Each of a toy's two wheels needs an axle, 300,000 a year, that turns at 50 rpm, passes 55 mN m from a clutch plate to the wheel and carries 1.5 N at the tyre. Distances run outward from the inner bearing's inner end: that bearing has a 2.62 mm bore to 3.1 mm; a coil spring ends at 3.6 mm and needs a stop there; a loose gear with a 2.6 mm bore fills 8.6 to 12.2 mm; the clutch plate, with a 2.62 mm bore and a recess 4.8 mm across from 13.8 mm, fills 12.2 to 14.2 mm and is pushed outward with up to 8.3 N. The outer bearing, again 2.62 mm, spans 14.4 to 15.9 mm and goes on from outside, before the wheel, whose blind 2.27 mm bore runs from 16.4 to 22.4 mm.

A turned axle would waste material and time on 300,000 pieces, so this one is headed from wire. It is 22.1 mm long and 2.5 mm across, and the blow raises a single collar.

The collar, 4.6 mm across and 0.5 mm thick, sits in the plate's recess and stops it against the spring. The plate's seat before it is 2.7 mm and knurled, to grip the 2.62 mm bore. At the other end a groove 0.5 mm wide takes a size 2 E-ring, which is the spring's stop. Heading can form neither the groove nor the knurls, so these are rolled in afterwards. Ring and collar also keep the axle between its bearings with about 0.2 mm of end play.

The outer bearing must slip over the wheel's seat, knurl included, so that seat is only 2.3 mm. There 55 N mm gives 55 / 2.39 = 23 MPa in torsion, which is low for steel.

The part in build123d (millimetres):

```python
"""Axle. Its inner end is at z = 0, which lies 0.3 outward of the inner bearing's inner end, and z runs outward.
The constants' places along the axle count from the toy's middle, 12.6 further in than that bearing's end. The knurls are not drawn."""

from build123d import *

GAP = 0.1
LEAD = 0.3
AXLE_D = 2.5
AXLE_X = (12.9, 35)
WHEEL_SEAT_D = 2.3
HUB_X = 28.7
FACES = {"first": (15.2, 17, 19.7), "second": (17.5, 19.3, 22.2), "third": (19.8, 21.8, 25), "output": (22.8, 24.8, 26.8)}  # wheel from, wheel to, pinion or clutch to
COLLAR_X = (26.4, 26.9)
COLLAR_D = 4.6
CLUTCH_SEAT = 2.7
GROOVE_X = 15.8
CLIP_BORE = 2
GROOVE_W = 0.5
CUT = Mode.SUBTRACT


def axle_profile():
    """Radius and height as headed, from the inner end to the wheel's, over the clutch plate's seat and the collar that it stops on.
    The wheel's seat is thinner, so that its knurl passes the outer bearing."""
    r, plate, collar, seat, start = AXLE_D / 2, CLUTCH_SEAT / 2, COLLAR_D / 2, WHEEL_SEAT_D / 2, FACES["output"][1]
    (inner, outer), (low, high) = AXLE_X, COLLAR_X
    outline = [(0, inner), (r - LEAD, inner), (r, inner + LEAD), (r, start - 0.2), (plate, start), (plate, low), (collar - GAP, low), (collar, low + GAP), (collar, high - GAP),
               (collar - GAP, high), (r, high), (r, HUB_X), (seat, HUB_X + 0.2), (seat, outer - 0.5), (seat - 0.5, outer), (0, outer)]
    return [(radius, x - inner) for radius, x in outline]


with BuildPart() as axle:
    with BuildSketch(Plane.XZ):
        Polygon(*axle_profile(), align=None)
        # Groove for an E-ring JIS B 2805 of size 2, the seat of the clutch spring
        with Locations((CLIP_BORE / 2, GROOVE_X - AXLE_X[0])):
            Rectangle(1, GROOVE_W, align=(Align.MIN, Align.MIN), mode=CUT)
    revolve(axis=Axis.Z)

result = axle.part
```
